- Stands on a control cabinet's floor and carries the plugs where a robot's harness begins.
- Datum: the floor's top and the harness's vertical axis; x away from it, y across.
- Floor threads: M4 at x = 46, y = ±45.
- Harness: 36 mm across, tied 211 mm above the floor against the bracket's back.
- Two size 16B connectors side by side, centres 79 mm up and 84 mm apart. Each needs a 35 × 86 mm cutout and M4 fixings on 32 × 103 mm; its flange is 43 × 113 mm.
- Between them, at the same height, an air fitting in a 12.5 mm hole.
- Above them, a circuit board of 100 × 50 mm on standoffs at 90 × 40 mm, with its lead passing through to the back.
- Plugging force: 100 N. Dry. 200 a year.

Everything mounts on one upright face, so this is a folded sheet: 2 mm galvanised steel, laser-cut, with its back against the harness, 18 mm from the axis.

The face is 140 mm wide. The connectors' flanges reach 63.5 mm from the middle and the side bends begin at 66 mm. It is 230 mm high, which puts the board 6.5 mm above the connectors and the tie holes above the board.

Flanges of 20 mm on both sides and the top stiffen the face. The foot is 40 mm deep. Plugging at 100 N, 79 mm up, bends the fold at its root: 7,900 N mm / (132 × 2² / 6) = 90 MPa, which the steel carries.

Clinch nuts go in the connectors' holes, since 2 mm of sheet is too thin for M4 threads. Two 7 mm holes take the tie, and one more the board's lead in a grommet. Tumbling dulls the edges beside the cables.

The model, in CadQuery:

```python
"""Connector bracket. x runs across, y up and z away from the harness.
The origin is the middle of the face's back, 115 mm above the floor and 18 mm from the harness's axis."""

import cadquery as cq

CLEAR = {3: 3.4, 4: 4.5, 5: 5.5, 6: 6.6, 8: 9, 10: 11, 12: 13.5, 16: 17.5}


def corners(u, v, at=(0, 0)):
    return [(at[0] + a * u, at[1] + b * v) for a, b in ((1, 1), (-1, 1), (-1, -1), (1, -1))]


BRACKET_FOOT, BRACKET_FIX = 28, [(-45, 0), (45, 0)]  # the connector bracket's screws


def fold(plane, wide, t, low, high, length):
    """A sheet on z = 0, wide outside, with flanges folded up at both ends; the inner radius is one thickness."""
    half = wide / 2
    flat = half - 2 * t
    return (
        cq.Workplane(plane)
        .moveTo(-half, low)
        .lineTo(-half, 2 * t)
        .tangentArcPoint((-flat, 0), relative=False)
        .lineTo(flat, 0)
        .tangentArcPoint((half, 2 * t), relative=False)
        .lineTo(half, high)
        .lineTo(half - t, high)
        .lineTo(half - t, 2 * t)
        .tangentArcPoint((flat, t), relative=False)
        .lineTo(-flat, t)
        .tangentArcPoint((t - half, 2 * t), relative=False)
        .lineTo(t - half, low)
        .close()
        .extrude(length / 2, both=True)
    )


ANCHOR_W = 28
CLINCH = {3: (4.2, 4.2), 4: (5.4, 7.9), 5: (6.4, 8.7)}  # standoff and nuts: the hole, and across
BATTERY_BOARD = (100, 50)
BOARD_INSET = 5
board_fixings = lambda size, at=(0, 0): corners(size[0] / 2 - BOARD_INSET, size[1] / 2 - BOARD_INSET, at)
BRACKET_W, BRACKET_H, BRACKET_T, TIE_AT, TIE_HOLE = 140, 230, 2, 96, 7
PLUGS_AT, PLUG_CUTOUT, AIR_INLET_AT, BATTERY_AT, BATTERY_LEAD_AT = [(-42, -36), (42, -36)], (35, 86), (0, -36), (0, 52), (57, 52)  # size 16B
plug_fixings = lambda at=(0, 0): corners(16, 51.5, at)
PLUG_SCREWS = [s for at in PLUGS_AT for s in plug_fixings(at)]

# the flanges stop short of the corners by the size of the bend
sides = fold("XZ", BRACKET_W, BRACKET_T, 20, 20, BRACKET_H - 4 * BRACKET_T)
ends = fold("YZ", BRACKET_H, BRACKET_T, 40, 20, BRACKET_W - 4 * BRACKET_T)

bracket = (
    sides.union(ends)
    # holes and plug cutouts in the face
    .copyWorkplane(cq.Workplane("XY"))
    .pushPoints(PLUG_SCREWS)
    .circle(CLINCH[4][0] / 2)
    .cutBlind(BRACKET_T)
    .pushPoints(board_fixings(BATTERY_BOARD, BATTERY_AT))
    .circle(CLINCH[3][0] / 2)
    .cutBlind(BRACKET_T)
    .pushPoints([AIR_INLET_AT])
    .circle(12.5 / 2)
    .cutBlind(BRACKET_T)
    .pushPoints([BATTERY_LEAD_AT, *[(s * (ANCHOR_W / 2 + 2.5), TIE_AT) for s in (-1, 1)]])
    .circle(TIE_HOLE / 2)
    .cutBlind(BRACKET_T)
    .pushPoints(PLUGS_AT)
    .rect(*PLUG_CUTOUT)
    .cutBlind(BRACKET_T)
    # screw holes in the foot
    .copyWorkplane(cq.Workplane("XZ", origin=(0, BRACKET_T - BRACKET_H / 2, BRACKET_FOOT)))
    .pushPoints(BRACKET_FIX)
    .circle(CLEAR[4] / 2)
    .cutBlind(BRACKET_T)
)

result = bracket
```
